Ten of these stand round the edge of a tunnelling machine's cutting wheel, 120 a year, and loosen sand, gravel and stones that the main cutters leave at the rim, whichever way the wheel turns. The wheel's face is a steel plate 740 mm across and 40 mm thick; level with its back begins the front edge of a band of S355 steel that reaches from 361 to 386 mm radius, with a 4 mm wear lattice round it, and the bore is cut to 400 mm radius, which no tooth may exceed. Teeth should lead the face plate by some 10 mm, and a jammed stone can put the wheel's full 34.3 kNm on a single one.

The corner between plate and band is a ready-made seat: the tooth stands on the band's edge with its back against the plate's rim, and is welded to the band. It is 50 mm high, so 10 mm leads the face. At 25 mm thick it reaches 395 mm radius, and its corners 397 mm, inside the bore.

A jammed stone pushes sideways with 34.3 kNm / 0.395 m = 87 kN. The tooth therefore lies with its 80 mm width along the push. In the tooth itself, 87 kN × 50 mm over 26,700 mm³ is 163 MPa. But only 16 mm of its 25 mm foot stand on the band, and there 87 kN × 50 mm over 17,100 mm³ is 255 MPa, still under the 345 MPa at which the band yields. Fillets round a square foot don't reach through those 16 mm, so both ends of the tooth must also be welded to the plate's rim, with 10 mm fillets from the foot up to the bevel.

The top is bevelled 30° inward, which leaves a cutting edge at the outside that works in both directions. That makes it a length of wear-steel flat bar with one square and one slanting saw cut, easily replaced when worn.

The part in FreeCAD (millimetres):

```python
"""Rim tooth. z runs forward from the middle of its foot, y toward the wheel's axis."""

import math
import FreeCAD as App
import Part
from FreeCAD import Vector

SCRAPER_BEVEL = 30
RIM_TOOTH_W, RIM_TOOTH_T, RIM_TOOTH_H = 80, 25, 50


def tan(angle):
    return math.tan(math.radians(angle))


width = RIM_TOOTH_W
thickness = RIM_TOOTH_T
height = RIM_TOOTH_H

half = thickness / 2
points = [(-half, 0), (half, 0), (half, height - thickness * tan(SCRAPER_BEVEL)), (-half, height)]
outline = Part.makePolygon([Vector(-width / 2, y, z) for y, z in [*points, points[0]]])
tooth = Part.Face(outline).extrude(Vector(width, 0, 0))

result = tooth
Part.show(result)
```
